Please design the cover that closes the rear of a 34 × 62 mm servo case (corners R3) and carries a free-turning disc. Datum: the seam plane and the output axis, 15 mm below the top; x is to the right seen from the front.

- Outer face: 9 mm behind the seam, with M3 bracket threads at x ±14, z +12, -16 and -44. Stall torque puts up to 60 N on each.
- Middle case: a 32 × 60 mm recess, 0.95 mm deep, corners R2.1. Its floor lies 1 mm before the seam, its rim 0.05 mm before it. M2 threads open on its floor at (±14, 7.5), (±9.5, -44) and (13, -26).
- Disc: its bronze bush on the output axis has an 8.0 mm bore, is 5.1 mm long and needs 0.2 mm end play. A washer and M2.5 screw retain it. Radial load 85 N.
- Inside: a 22 mm motor at (-1.4, -32.4) reaches 5.5 mm behind the seam. A plug at x 9.5 to 12.4, z -18.4 to -10.4 ends 0.25 mm before it.

Dry, dusty rooms, up to 70 °C. 1,500 a year; no money for dies.

With no die budget, I mill the cover from 6061-T6 and anodise it black. The rear floor is 1.8 mm thick, which leaves 1.7 mm behind the motor. Inside corners of 2.1 mm suit the cutter.

A 1 mm tongue, 0.05 mm smaller than the recess on each side, locates the cover and lands on the recess floor, where the screws pull. The five M2 heads sink 2.2 mm into the rear face, out of the bracket's way.

The M3 threads are 5 mm deep, so they need posts behind the thin floor. The two side posts stop 1 mm short of the seam, because the plug reaches under one of them; that leaves 1.25 mm.

The disc's axle is milled in one piece with the cover: 7.92 mm across for 0.08 mm of play, and 5.3 mm high for the bush plus its end play. Even with the 85 N at its tip it bends at less than 10 MPa. The M2.5 thread runs through boss and floor, 7.1 mm in all.

CAD program (CadQuery, mm):

```python
"""Rear cover, seen from the front: x to the right, y up from the case's bottom edge, z toward the viewer from the seam.

The output axis is at y = 47, so the brief's z is y - 47 here.
"""

import math
import cadquery as cq

WIDTH = 34
HEIGHT = 62
CORNER_R, EDGE_BREAK, SEAM_BREAK, LEAD_IN = 3, 0.4, 0.1, 0.3
REAR_T = 9
OUTPUT = (0, 47)
MOUNT_X, MOUNT_ROWS = 14, (3, 31, 59)  # M3 on a 28 mm grid, in the outer face
MOUNTS = [(side * MOUNT_X, y) for side in (-1, 1) for y in MOUNT_ROWS]
UPPER_SCREW, LOWER_SCREW, SIDE_SCREW = (MOUNT_X, 54.5), (9.5, MOUNT_ROWS[0]), (13, 21)
FRONT_SCREWS = [(side * x, y) for x, y in (UPPER_SCREW, LOWER_SCREW) for side in (-1, 1)]
REAR_SCREWS = [*FRONT_SCREWS, SIDE_SCREW]
HEAD_SEAT_D, HEAD_SEAT_DEEP, HEAD_SEAT_BREAK, SCREW_CLEAR_D = 4.4, 2.2, 0.2, 2.3
THREAD_MOUTH = 0.1
FLOOR = 1.8
WALL = 1.8
COVER_FILLET = 2.1
SEAT_BOSS_R = 2.85
MOUNT_BOSS_R = 2.3
PLUG_RELIEF = 1  # the rear cover's side bosses end this far behind the seam, clear of the Hall plug
REGISTER_RIM = 1
REGISTER_H = 1
REGISTER_PLAY = 0.1
REGISTER_R = 2.1
MOUNT_THREAD = 5
PITCH = {2: 0.4, 2.5: 0.45, 3: 0.5}  # ISO metric coarse
DRILL_POINT = 140
IDLER_BOSS_D, IDLER_BOSS_H = 8, 5.3
IDLER_PLAY = 0.08


def tap_drill(size):
    return size - PITCH[size]


def drill_depth(size, thread):
    return thread + 3 * PITCH[size]


def point_length(d):
    return d / 2 / math.tan(math.radians(DRILL_POINT / 2))


def below(depth):
    return cq.Workplane("XY", origin=(0, 0, -depth))


def turned(*points):
    """A profile of (radius, z) points, revolved about Z."""
    return cq.Workplane("XZ").polyline(points).close().revolve(360, (0, 0, 0), (0, 1, 0))


def tapped_hole(size, thread, mouth=0):
    """Cutter for a blind tapped hole that runs down from z = 0."""
    core, deep, r = tap_drill(size), drill_depth(size, thread), size / 2
    start = [(r + mouth, 0), (r, -mouth)] if mouth else [(r, 0)]
    return turned((0, 0), *start, (r, -thread), (core / 2, -thread), (core / 2, -deep), (0, -deep - point_length(core)))


def seat(d, deep, mouth=LEAD_IN):
    """Cutter for a bore with a lead-in that runs down from z = 0."""
    return turned((0, 0), (d / 2 + mouth, 0), (d / 2, -mouth), (d / 2, -deep), (0, -deep))


def case_block(height, inset=0, radius=CORNER_R):
    """The case outline, extruded from the seam."""
    return (
        cq.Workplane("XY")
        .pushPoints([(0, HEIGHT / 2)])
        .rect(WIDTH - 2 * inset, HEIGHT - 2 * inset)
        .extrude(height)
        .edges("|Z")
        .fillet(radius)
    )


def case_room(depth, wall, boss_r, bosses, fillet_r):
    """The room inside a case part: corner posts round the screws, further (place, radius) bosses, and the cutter's radius."""
    posts = (
        below(depth)
        .pushPoints([
            (side * (x - boss_r + WIDTH / 2), y)
            for side in (-1, 1)
            for x, y in (
                (UPPER_SCREW[0], UPPER_SCREW[1] - boss_r + HEIGHT / 2),
                (LOWER_SCREW[0], LOWER_SCREW[1] + boss_r - HEIGHT / 2),
            )
        ])
        .rect(WIDTH, HEIGHT)
        .extrude(-1)
        .edges("|Z")
        .fillet(boss_r)
    )
    room = (
        below(depth)
        .pushPoints([(0, HEIGHT / 2)])
        .rect(WIDTH - 2 * wall, HEIGHT - 2 * wall)
        .extrude(-1)
        .cut(posts)
    )
    for (x, y), radius in bosses:
        boss = (
            below(depth)
            .pushPoints([(x + math.copysign(WIDTH / 2, x), y)])
            .slot2D(WIDTH + 2 * radius, 2 * radius)
            .extrude(-1)
        )
        room = room.cut(boss)
    return (
        room.faces(">Z").wires().toPending()
        .offset2D(-fillet_r)
        .offset2D(fillet_r)
        .extrude(REAR_T, combine=False)
    )


SIDE_BOSSES = [((side * MOUNT_X, MOUNT_ROWS[1]), MOUNT_BOSS_R) for side in (-1, 1)]


def rear_room(depth, side_bosses=SIDE_BOSSES):
    return case_room(depth, WALL, SEAT_BOSS_R, [*side_bosses, (SIDE_SCREW, SEAT_BOSS_R)], COVER_FILLET)


register = (
    case_block(REGISTER_H, REGISTER_RIM + REGISTER_PLAY / 2, REGISTER_R)
    .faces(">Z")
    .chamfer(LEAD_IN)
)

idler_boss = (
    below(REAR_T)
    .pushPoints([OUTPUT])
    .circle((IDLER_BOSS_D - IDLER_PLAY) / 2)
    .extrude(-IDLER_BOSS_H)
    .faces("<Z")
    .chamfer(LEAD_IN)
)

cover = (
    case_block(-REAR_T)
    .faces("<Z").chamfer(EDGE_BREAK)
    .faces(">Z").chamfer(SEAM_BREAK)
    .union(register)
    .cut(rear_room(REAR_T - FLOOR))
    .cut(rear_room(PLUG_RELIEF, side_bosses=[]))
    .union(idler_boss)
    .copyWorkplane(cq.Workplane("XY", origin=(0, 0, REGISTER_H)))
    .pushPoints([OUTPUT])
    .hole(2.5)  # M2.5, through
    .pushPoints(REAR_SCREWS)
    .hole(SCREW_CLEAR_D)
)

head_seat = seat(HEAD_SEAT_D, HEAD_SEAT_DEEP, HEAD_SEAT_BREAK).rotate((0, 0, 0), (1, 0, 0), 180)
for x, y in REAR_SCREWS:
    cover = cover.cut(head_seat.translate((x, y, -REAR_T)))

mount_hole = tapped_hole(3, MOUNT_THREAD, THREAD_MOUTH).rotate((0, 0, 0), (1, 0, 0), 180)
for x, y in MOUNTS:
    cover = cover.cut(mount_hole.translate((x, y, -REAR_T)))

result = cover
```
